Behind a window in a robot's cover sits a small connector panel, and this part holds it upright off the floor plate while a technician pushes plugs in with up to 100 N. Taking the panel's flat back and the floor plate's top as datum planes, the panel's middle is 85 mm up, and it is 178 wide and 48 high, with M3 screws at ±79 sideways and ±13 in height from that middle; three sockets, each 31 x 12.5, reach back through it at −50, 0 and 50. The floor plate has M5 threads at ±60, 16 mm behind the panel's back, and ends 25 mm behind it at a caster's opening. Build 300 a year, for dry indoor use.

A single fold does this: an angle of 3 mm DC01, cut by laser and zinced, with the panel flat on its outer face.

The upright is 176 wide and 108 high, so it backs the panel to within a millimetre of its edges. At the fold, 100 N on 85 mm is 8.5 N m, which on 176 x 3 mm makes 32 MPa and a bend of about a quarter of a millimetre.

One window of 140 x 24 passes all three sockets with their wires. A single opening is easier to thread leads through than three, and leaves 18 mm at each end for the panel's screws. Those are M3 threads cut straight into the 3 mm sheet, so no nuts are needed behind.

The foot points inward and is only 23 mm deep, as the floor ends at 25. It has two 5.5 mm holes.

The part in build123d (millimetres):

```python
"""Service bracket."""

from build123d import *

UP = (0, 0, 1)
LEFT = (1, 0, 0)
BACK = (0, 1, 0)
SIDES = (1, -1)
QUARTERS = ((1, 1), (-1, 1), (-1, -1), (1, -1))
UNDER_TOP = (Align.CENTER, Align.CENTER, Align.MAX)
CLEAR = {3: 3.4, 4: 4.5, 5: 5.5, 6: 6.6, 8: 9, 10: 11}  # ISO 273 medium


def corners(x, y, centre=(0, 0)):
    return [(centre[0] + sx * x, centre[1] + sy * y) for sx, sy in QUARTERS]


def at(x, y, z, up=UP, across=None):
    """A place whose z axis points along up."""
    return Plane((x, y, z), x_dir=across or (BACK if up[0] else LEFT), z_dir=up).location


GROUND = 25
WINDOW_Z = 120
FLOOR_T = 10
FLOOR_TOP = GROUND + FLOOR_T
BRACKET_T = 3
BRACKET_R = 3
SERVICE_HALF = (88, 23)
SERVICE_HOLES, SERVICE_FOOT_W, SERVICE_FEET = corners(79, 13), 23, [(s * 60, -16) for s in SIDES]
SOCKET_X = (-50, 0, 50)


def outline(*points):
    """A closed sketch through (x, y) or (x, y, corner radius)."""
    with BuildSketch() as sketch:
        with BuildLine():
            FilletPolyline(*[p[:2] for p in points], radius=[p[2] if len(p) > 2 else 0 for p in points], close=True)
        make_face()
    return sketch.sketch


def folded(points, t, r):
    """The section of a bent sheet: the points run along one face, and the metal lies to their left."""
    ways = [(Vector(*b) - Vector(*a)).normalized() for a, b in zip(points, points[1:])]
    near, far = [], []
    for k, point in enumerate(points):
        before, after = ways[max(k - 1, 0)], ways[min(k, len(ways) - 1)]
        mitre = Vector(-before.Y - after.Y, before.X + after.X) * (t / (1 + before.dot(after)))
        turn = before.cross(after).Z
        radii = (0, 0) if abs(turn) < 1e-9 else (r + t, r) if turn > 0 else (r, r + t)
        near.append((*point, radii[0]))
        far.append((point[0] + mitre.X, point[1] + mitre.Y, radii[1]))
    return outline(*near, *reversed(far))


def holes(points, d, z=None, depth=None, up=UP):
    """Holes along z: through all, or down from z."""
    with Locations(*[at(*p, z or 0, up) for p in points]):
        if depth:
            Cylinder(d / 2, depth, align=UNDER_TOP, mode=Mode.SUBTRACT)
        else:
            Hole(d / 2)


z = WINDOW_Z - FLOOR_TOP
with BuildPart() as part:
    extrude(Plane.YZ * folded([(-SERVICE_FOOT_W, 0), (0, 0), (0, z + SERVICE_HALF[1])], BRACKET_T, BRACKET_R), SERVICE_HALF[0], dir=LEFT, both=True)
    with BuildSketch(Plane.XZ):
        with Locations((0, z)):
            RectangleRounded(2 * SOCKET_X[-1] + 40, 24, 4)
    extrude(amount=BRACKET_T, mode=Mode.SUBTRACT)
    holes(SERVICE_FEET, CLEAR[5])
    with Locations(*[at(x, 0, z + y, BACK) for x, y in SERVICE_HOLES]):
        Hole(3 / 2)

result = part.part
```
